A small pinion is needed to link two stages of a servo gear train, 20,000 a year. It turns on a fixed, hardened pin of 1.47 mm.

Heights are from its lower end, z = 0, which rests on a fixed plastic boss 3.2 mm across. A brass wheel drives it: the wheel's hub offers a 1.6 mm thick web from z 0.1 to 1.7, 7.5 mm across inside the hub below that. The two must turn as one. Higher up it drives a brass wheel of 36 teeth, module 0.4, 20°, shift -0.35, at 9.2 mm centres, between z 2.2 and 4.2; the ratio is 3.6:1. A fixed stop above lies at z 4.45, and some end float must remain.

It transmits 71 mN m at stall and turns at up to 380 rpm, in grease.

At 3.6:1 each pinion tooth works 3.6 times for every turn of the wheel, and the bore rubs on a hardened pin. So the pinion is 42CrMo4 bar at about 30 HRC, which can still be turned, reamed and hobbed without later hardening.

It has ten teeth of module 0.4, shifted by +0.35 against undercut. Stall puts 71 / 2 = 35.5 N on them. The bore is 1.5 mm, 0.03 mm free on the pin, with 0.89 mm of steel between bore and roots.

The lower 1.7 mm is a stub: the same teeth turned down to 4.2 mm. Pressed into a matching toothed hole in the web, it carries the torque by form and needs no key. It stands 0.1 mm below the web, so steel and not the wheel runs on the boss.

The overall length of 4.3 mm leaves 0.15 mm of end float.

CAD program (FreeCAD, mm):

```python
"""Second pinion."""

import math
import FreeCAD as App
import Part
from FreeCAD import Vector

DECK_Z = 12.3


class Gear:
    def __init__(self, module, teeth, shift, backlash):
        self.module = module
        self.teeth = teeth
        self.shift = shift
        self.backlash = backlash


PRESSURE_ANGLE, SHIFT = 20, 0.35
FULL = 0.02  # taken off the teeth: a pair still runs with its centres 0.1 too close
WHEEL_GAP = 0.35
WHEEL_1_ROCK = 0.05

PINION_2 = Gear(0.4, 10, SHIFT, FULL)
WHEEL_1_W, WHEEL_2_W, WHEEL_3_W, OUTPUT_W = 0.8, 1, 2, 3.5
STUB_2_D = 4.2
GEAR_BORE_D, GEAR_CHAMFER, THRUST = 1.5, 0.1, 0.1


def pitch_d(gear):
    return gear.module * gear.teeth


def tip_d(gear):
    return pitch_d(gear) + 2 * gear.module * (1 + gear.shift)


def root_d(gear):
    return pitch_d(gear) - 2 * gear.module * (1.25 - gear.shift)


WHEEL_1_Z = DECK_Z  # heights named Z are from the underside of the servo's case; the pinion itself is drawn from its lower end, z = 0
WHEEL_2_Z = WHEEL_1_Z + WHEEL_1_W + WHEEL_GAP + WHEEL_1_ROCK
OUTPUT_Z = WHEEL_2_Z + WHEEL_2_W + WHEEL_GAP
WHEEL_3_Z = OUTPUT_Z + OUTPUT_W + WHEEL_GAP
TRAIN_TOP_Z = WHEEL_3_Z + WHEEL_3_W + THRUST
HUB_2_H = 4.7
HOLLOW_2_H = 3.1
PINION_2_Z = WHEEL_2_Z + HOLLOW_2_H - THRUST
PINION_2_L = TRAIN_TOP_Z - PINION_2_Z
STUB_2_L = HUB_2_H - HOLLOW_2_H + THRUST


def polar(radius, angle):
    return Vector(radius * math.cos(angle), radius * math.sin(angle), 0)


def half_tooth(gear, radius):
    """Half the angle, in radians, that an involute tooth takes up at that radius."""
    alpha = math.radians(PRESSURE_ANGLE)
    base = pitch_d(gear) / 2 * math.cos(alpha)
    roll = math.acos(base / max(radius, base))
    thickness = gear.module * (math.pi / 2 + 2 * gear.shift * math.tan(alpha)) - gear.backlash
    return thickness / pitch_d(gear) + math.tan(alpha) - alpha - math.tan(roll) + roll


def teeth(gear):
    """The outline of a spur gear, with a tooth on +x."""
    root, tip, step = root_d(gear) / 2, tip_d(gear) / 2, 2 * math.pi / gear.teeth
    start = max(root, pitch_d(gear) / 2 * math.cos(math.radians(PRESSURE_ANGLE)))
    radii = [start + (tip - start) * share for share in (0, 0.15, 0.5, 1)]
    foot, land = half_tooth(gear, root), half_tooth(gear, tip)
    tooth = []
    for side in (-1, 1):
        flank = Part.BSplineCurve()
        flank.interpolate([polar(r, side * half_tooth(gear, r)) for r in radii])
        tooth.append(flank.toShape())
        if start > root:
            tooth.append(Part.LineSegment(polar(root, side * foot), polar(start, side * foot)).toShape())
    tooth.append(Part.Arc(polar(tip, -land), polar(tip, 0), polar(tip, land)).toShape())
    tooth.append(Part.Arc(polar(root, foot), polar(root, step / 2), polar(root, step - foot)).toShape())
    edges = [edge.rotated(Vector(0, 0, 0), Vector(0, 0, 1), k * 360 / gear.teeth) for k in range(gear.teeth) for edge in tooth]
    return Part.Face(Part.Wire(Part.sortEdges(edges)[0]))


def turned(profile):
    """A solid of revolution about z, from (diameter, z) corners."""
    points = [Vector(d / 2, 0, z) for d, z in profile]
    face = Part.Face(Part.makePolygon(points + points[:1]))
    return face.revolve(Vector(0, 0, 0), Vector(0, 0, 1), 360)


def lower_edge(d, z, edge=GEAR_CHAMFER):
    """The two corners of a chamfer at the foot of a diameter."""
    return [(d - 2 * edge, z), (d, z + edge)]


def upper_edge(d, z, edge=GEAR_CHAMFER):
    return [(d, z - edge), (d - 2 * edge, z)]


def pinion_profile(gear, length, stub_d, stub_l):
    """The turned outline of a pinion; z = 0 is the end with the stub."""
    return [*lower_edge(stub_d, 0, 2 * GEAR_CHAMFER), (stub_d, stub_l), (tip_d(gear), stub_l), *upper_edge(tip_d(gear), length)]


gear = PINION_2
length = PINION_2_L
bore_d = GEAR_BORE_D
stub_d = STUB_2_D
stub_l = STUB_2_L

body = turned([(bore_d, 0), *pinion_profile(gear, length, stub_d, stub_l), (bore_d, length)])
body = body.common(teeth(gear).extrude(Vector(0, 0, length)))

result = body.removeSplitter()
Part.show(result)
```
